Behind a robot's elbow drive the casting ends in a flat round face of 61.5 mm radius, with an opening about 94 mm across that shows wiring and a turning shaft. Design the cap that closes it. From the centre of that face, three M4 threads 9 mm deep lie on a 108 mm circle, 120° apart. Midway between two of them, 53 mm from the centre, an earth screw with its ring terminal stands about 4 mm out of the face. It is 8 mm across, its wire runs in to the opening, and the cap must clear both. The cap may stand out up to 50 mm, where the arm is already that wide. A cable-tie mount, held by one M3 screw and nut, sits on the middle of the cap and guides a 14 mm conduit that moves with the elbow. The hall is dry, and 500 are needed a year.

Nothing heavy bears on this cap, only the tug of a conduit, so a 2.5 mm ABS shell is enough, and moulding gives it colour and shape in one shot. It matches the 61.5 mm radius of the casting and stands 31 mm high, well inside the 50 mm allowed. Inside, its radius is 59 mm at the face, and the earth screw reaches out to 57 mm, so the wall clears it by nearly 2 mm. The side has 3° of draft, and a 20 mm round leads into the crown so that the moving conduit finds no sharp rim there.

The screws lie only 7.5 mm inside the rim. A closed well there would leave a wall that thins to a sliver, so each becomes an 8.5 mm scallop that runs out through the side, over a 3 mm floor. The scallops cut through the crown's round, which alone would leave sharp edges where a slack conduit can rub, so a 0.5 mm round follows these edges down to the floor. The 3.4 mm hole in the middle takes the tie mount's screw, with its nut inside.

The part in build123d (millimetres):

```python
"""J3 motor cover."""

from math import cos, radians, sin, tan
from build123d import *

X, Y, Z, O = Vector(1, 0, 0), Vector(0, 1, 0), Vector(0, 0, 1), Vector(0, 0, 0)
CUT = Mode.SUBTRACT


def ring(centre, axis, pcd, count, start=0):
    """A bolt circle. Angles run from +X, or from +Y about the X axis."""
    u, v = (Y, Z) if axis.X else (X, Z) if axis.Y else (X, Y)
    turns = [radians(start + 360 * k / count) for k in range(count)]
    return [Vector(centre) + (u * cos(t) + v * sin(t)) * pcd / 2 for t in turns]


CLEARANCE = {3: 3.4, 4: 4.5, 5: 5.5, 6: 6.6, 8: 9, 10: 11}  # ISO 273
DRAFT = 2
COVER_WALL = 2.5
WELL_EDGE = 0.5  # round where a well breaks through the skin, so that it doesn't chafe the conduit
MOULD_DRAFT, WELL_WALL, WELL_FLOOR, WELL = 1, 2, 3, {3: 6.5, 4: 8.5}  # mouldings: degrees, and the wells in which their screw heads lie
J3_SEAT = 57
LOBE_R = 63
ELBOW_COVER = -88
ELBOW_COVER_SCREWS = ring(O, Z, 108, 3, 30)


def facing(at, out):
    """The plane at this point that looks along out. Its x is +X, or +Y where it looks along X."""
    return Plane(Vector(at), Y if abs(out.X) > 0.9 else X - out * out.X, out)


def places(at, out):
    return [facing(p, out).location for p in (at if isinstance(at, list) else [at])]


def outline(points, radius=0):
    """A polygon, its corners rounded."""
    area = sum(a[0] * b[1] - a[1] * b[0] for a, b in zip(points, [*points[1:], points[0]]))
    with BuildSketch() as sketch:
        Polygon(*(points if area > 0 else points[::-1]), align=None)
        if radius:
            fillet(sketch.vertices(), radius)
    return sketch.sketch


def slot(a, b, width):
    with BuildSketch() as sketch:
        SlotCenterPoint(((a[0] + b[0]) / 2, (a[1] + b[1]) / 2), b, width)
    return sketch.sketch


def turned(profile, at=O, out=Z, mode=Mode.ADD):
    """A profile of (radius, height) revolved about out, at one point or at several."""
    with BuildPart() as shape:
        revolve(Plane.XZ * outline(profile), Axis.Z)
    with Locations(*places(at, out)):
        add(shape.part, mode=mode)


def boss(at, out, d, start, end, mode=Mode.ADD):
    turned([(0, start), (d / 2, start), (d / 2, end), (0, end)], at, out, mode)


def cone(at, out, d, start, end, mode=Mode.ADD):
    """A cast boss, pocket or core print: d across at its start, narrower at its end."""
    turned([(0, start), (d / 2, start), (d / 2 - abs(end - start) * tan(radians(DRAFT + 1)), end), (0, end)], at, out, mode)


def drilled(at, out, d, depth):
    boss(at, out, d, -depth, 0, CUT)


def wells(screws, out, m, height, inside=False):
    """Drafted wells for the heads of a moulded cover's screws; one that is given a way runs out along it.
    Inside, they are taken from the cover's room, and leave their walls, rounded into the skin.
    Outside, their edges in the skin are rounded down to the floor."""
    width, start = (WELL[m] + 2 * WELL_WALL, -1) if inside else (WELL[m], WELL_FLOOR)
    for at, way in screws:
        plane = Plane(at + out * start, way, out) if way else facing(at + out * start, out)
        with BuildSketch(plane, mode=Mode.PRIVATE) as mouth:
            add(slot((0, 0), (20, 0), width)) if way else Circle(width / 2)
        extrude(mouth.sketch, height, out, taper=-MOULD_DRAFT, mode=CUT)
        fillet([e for e in edges(Select.NEW) if (e.center() - at).dot(out) > max(start, 0) + 0.01], WELL_WALL / 2 if inside else WELL_EDGE)


radius = LOBE_R - 1.5
height = -J3_SEAT - ELBOW_COVER
crown = 20
screws = ELBOW_COVER_SCREWS

scallops = [(at, at) for at in screws]
with BuildPart() as p:
    for wall, mode in ((0, Mode.ADD), (COVER_WALL, CUT)):
        with BuildPart(mode=mode) as dome:
            cone(O, Z, 2 * (radius - wall), 0, height - wall)
            fillet(dome.edges().sort_by(Axis.Z)[-1], crown - wall)
            wells(scallops, Z, 4, height, inside=mode == CUT)
    drilled(screws, -Z, CLEARANCE[4], WELL_FLOOR)
    drilled(Z * height, Z, CLEARANCE[3], COVER_WALL)

result = p.part
```
